- Turns a motor's drive through a right angle and passes it on to a spur wheel.
- Datum: where the axle crosses the motor's axis; x runs along the axle.
- Axle: fixed 1.5 mm steel pin. Housing faces stand at x −4 and x 3.15, on 4.2 mm bosses.
- Motor pinion: 8 teeth, module 0.5, 20°, shift 0.3, tip radius 2.65 mm; its teeth span 4.4 to 8.9 mm from the axle. It is met on the −x side.
- Spur wheel: 42 teeth, module 0.4, shift −0.5, 9.95 mm away on the side opposite the motor, at x 1.5 to 3. Its 3 mm hub passes this gear at x −4 to −1.1, where an 8-tooth pinion begins.
- Ratio from the motor: 3.5:1.
- 3,140 rpm unloaded; about 4 mN m stalled.
- Greased; 100,000 a year.

The ratio asks for 28 face teeth, and the second mesh for a small spur pinion on the same axle. Moulding both as one nylon piece removes a joint, and nylon runs well on a greased steel pin.

The face teeth stand between radii 6.9 and 7.8 mm. Their flanks change with the radius, because the motor pinion rolls at a different height at each. Their tips end at x −1.65, so they stay 0.55 mm clear of the neighbour's pinion. The disc behind them is 1.2 mm thick and 7.9 mm in radius, which clears the passing hub by 0.55 mm.

The spur pinion has eight teeth of module 0.4, shifted by half a module to match its wheel. At stall it carries 4/1.6 = 2.5 N. The 1.6 mm bore leaves 0.5 mm under its roots.

Tooth force presses the gear toward −x, so it sits on that boss without play and has 0.15 mm at the other end. Three pin gates go on the disc's back, outside the boss.

CAD program (build123d, mm):

```python
"""Crown gear. Drawn along z, which is the brief's x; the origin is the same."""

import math
from functools import cache
from build123d import *

FINE_PLAY = 0.1
LEAD = 0.3  # lead-in chamfer
AXLE_D = 1.5
AXLE_BORE = AXLE_D + FINE_PLAY
CROWN_M, MOTOR_Z, CROWN_Z, MOTOR_SHIFT = 0.5, 8, 28, 0.3  # tooth counts
MIDDLE_M = 0.4
FINE_PINION_Z, FINE_SHIFT, FINE_ADDENDUM = 8, 0.5, 0.9
FINE_BACKLASH = 0.08  # all of it comes off the wheels
GEAR_LEFT = -4
GEAR_RIGHT = 3
CROWN_ROOT, CROWN_TIP, CROWN_IN, CROWN_OUT = -2.8, -1.65, 6.9, 7.8


def polar(radius, angle, origin=(0, 0)):
    return origin[0] + radius * math.cos(math.radians(angle)), origin[1] + radius * math.sin(math.radians(angle))


def bearing(a, b):
    return math.degrees(math.atan2(b[1] - a[1], b[0] - a[0]))


def involute(angle):
    return math.tan(angle) - angle


def half_tooth(module, teeth, shift, radius):
    """Half the angle of a 20 degree tooth at a radius, in radians."""
    pressure = math.radians(20)
    base = module * teeth / 2 * math.cos(pressure)
    return (math.pi / 2 + 2 * shift * math.tan(pressure)) / teeth + involute(pressure) - involute(math.acos(min(1, base / radius)))


def gear_outline(module, teeth, backlash, shift=0.0, addendum=1.0, flare=0.0):
    """Involute spur teeth, one of them on +x, thinned by half the backlash. Under the base circle each flank runs out by flare."""
    pitch = module * teeth / 2
    root, tip = pitch + module * (shift - 1.25), pitch + module * (shift + addendum)
    start = max(root - 0.02, pitch * math.cos(math.radians(20)))
    stations = (0, 0.1, 0.35, 0.65, 1) if teeth < 12 else (0, 0.4, 1)  # a small pinion's flank takes two arcs
    radii = [start + k * (tip - start) for k in stations]
    flank = [polar(r, math.degrees(half_tooth(module, teeth, shift, r) - backlash / 4 / pitch)) for r in radii]
    other = [(x, -y) for x, y in flank]
    foot = polar(root - 0.02, bearing((0, 0), flank[0]) + math.degrees(flare / root)) if flare else polar(root / 2, bearing((0, 0), flank[0]))
    with BuildSketch() as tooth:
        with BuildLine():
            for k in range(0, len(flank) - 1, 2):
                ThreePointArc(*flank[k:k + 3])
                ThreePointArc(*other[k:k + 3])
            Line(flank[-1], other[-1])
            Polyline(flank[0], foot, (foot[0], -foot[1]), other[0])
        make_face()
    with BuildSketch() as outline:
        Circle(root)
        with PolarLocations(0, teeth):
            add(tooth.sketch)
    return outline.sketch


def fine_pinion(module):
    return gear_outline(module, FINE_PINION_Z, 0, FINE_SHIFT, FINE_ADDENDUM)


def rod(diameter, start, end, lead=0.0, slope=0.0):
    """A plain round along z, with a lead-in at its end."""
    radius, way = diameter / 2 - slope * abs(end - start), math.copysign(lead, end - start)
    tip = [(radius, end - way), (radius - lead, end)] if lead else [(radius, end)]
    with BuildPart() as part:
        with BuildSketch(Plane.XZ):
            Polygon((0, start), (diameter / 2, start), *tip, (0, end), align=None)
        revolve(axis=Axis.Z)
    return part.part


def bore(diameter, mouth, end, lead=LEAD, slope=0.0):
    """The room of a hole along z, with a lead-in at its mouth."""
    radius, way = diameter / 2, math.copysign(lead, end - mouth)
    with BuildPart() as part:
        with BuildSketch(Plane.XZ):
            Polygon((0, mouth), (radius + lead, mouth), (radius - slope * lead, mouth + way), (radius - slope * abs(end - mouth), end), (0, end), align=None)
        revolve(axis=Axis.Z)
    return part.part


def crown_tooth():
    """One face tooth on +x. At each radius it is the rack that the motor's pinion rolls on there."""
    with BuildPart() as tooth:
        for radius in (CROWN_IN, CROWN_OUT):
            rolling = radius * MOTOR_Z / CROWN_Z
            lean = math.tan(math.acos(CROWN_M * MOTOR_Z / 2 * math.cos(math.radians(20)) / rolling))
            half = rolling * (math.pi / MOTOR_Z - half_tooth(CROWN_M, MOTOR_Z, MOTOR_SHIFT, rolling)) - FINE_BACKLASH / 2
            root, tip = [half - lean * (z + rolling) for z in (CROWN_ROOT, CROWN_TIP)]
            with BuildSketch(Plane.YZ.offset(radius)):
                Polygon((-root, CROWN_ROOT), (root, CROWN_ROOT), (tip, CROWN_TIP), (-tip, CROWN_TIP), align=None)
        loft()
    return tooth.part


@cache
def make_crown_gear():
    with BuildPart() as gear:
        add(rod(2 * CROWN_OUT + 0.2, GEAR_LEFT, CROWN_ROOT))
        with PolarLocations(0, CROWN_Z):
            add(crown_tooth())
        extrude(Plane.XY.offset(CROWN_ROOT) * fine_pinion(MIDDLE_M), amount=GEAR_RIGHT - CROWN_ROOT)
        add(bore(AXLE_BORE, GEAR_LEFT, GEAR_RIGHT), mode=Mode.SUBTRACT)
    return gear.part


result = make_crown_gear()
```
